The rotator of a log grapple is a vane motor, and this is the sliding piece that the oil pushes on.

1. It slides in a 6 mm slot of a 104 mm rotor and follows a track whose radius changes between 52.5 and 63 mm, twice a turn.
2. The tightest hollow in the track has a 31 mm radius.
3. The chamber is 44 mm high; 0.055 mm of end play is wanted in all.
4. At least 9 mm must stay in the slot at full reach.
5. Two springs start it, 12 mm each side of its middle. They are 3.8 mm across, 32 mm free and 13.2 mm solid, and sit 31 mm from the rotor's axis.
6. Oil at up to 250 bar acts on one side, and the slot's root always gets the higher pressure.
7. 2,400 a year.

Sliding wear and edge load call for hardened tool steel. O1 is milled with stock left on, hardened and ground to 5.96 mm thick and 43.945 mm long.

The height is 20 mm. On the 63 mm lobe 11 mm stands out and 9 mm stays guided. Full pressure on that 11 mm bends the vane to about 265 MPa at the slot's mouth, pockets deducted.

On the land, the foot comes within 1.5 mm of the spring seat. The springs therefore need pockets, 14.5 mm deep, which leave them 16 mm of length against 13.2 mm solid. At 4.2 mm they give the coil a little play. They also leave only 0.88 mm of wall on each side, which is thin for quenching, so the first batch should be crack-tested.

The nose has a 5 mm radius and touches the track along one line. Oil under the foot then always outweighs oil on the nose and keeps the vane out.

The part in CadQuery (millimetres):

```python
"""Vane. The round nose touches the track along one line, so the oil under the foot always outweighs the oil on the nose."""

import math
import cadquery as cq

STACK = (75, 131, 175, 233)
END_GAP, TOP_GAP = 0.02, 0.035  # under and over the rotor with the tie screws slack; their squeeze comes off the upper one
VANE_T = 6
VANE_H = 20
VANE_NOSE = 5
POCKET_D, POCKET_DEPTH, POCKET_AT = 4.2, 14.5, 12
_, RING_Z, UPPER_Z, _ = STACK
RING_H = UPPER_Z - RING_Z
VANE_L = RING_H - END_GAP - TOP_GAP  # as long as the rotor; both are ground as a set with the cam ring

VANE_W = VANE_T - 2 * END_GAP

half = VANE_W / 2
flank = VANE_H - VANE_NOSE + math.sqrt(VANE_NOSE**2 - half**2)

part = (
    cq.Workplane("YZ")
    .moveTo(-half, 0)
    .lineTo(half, 0)
    .lineTo(half, flank)
    .threePointArc((0, VANE_H), (-half, flank))
    .close()
    .extrude(VANE_L / 2, both=True)
)
pockets = (
    cq.Workplane("XY")
    .pushPoints([(-POCKET_AT, 0), (POCKET_AT, 0)])
    .circle(POCKET_D / 2)
    .extrude(POCKET_DEPTH)
)

result = part.cut(pockets)
```
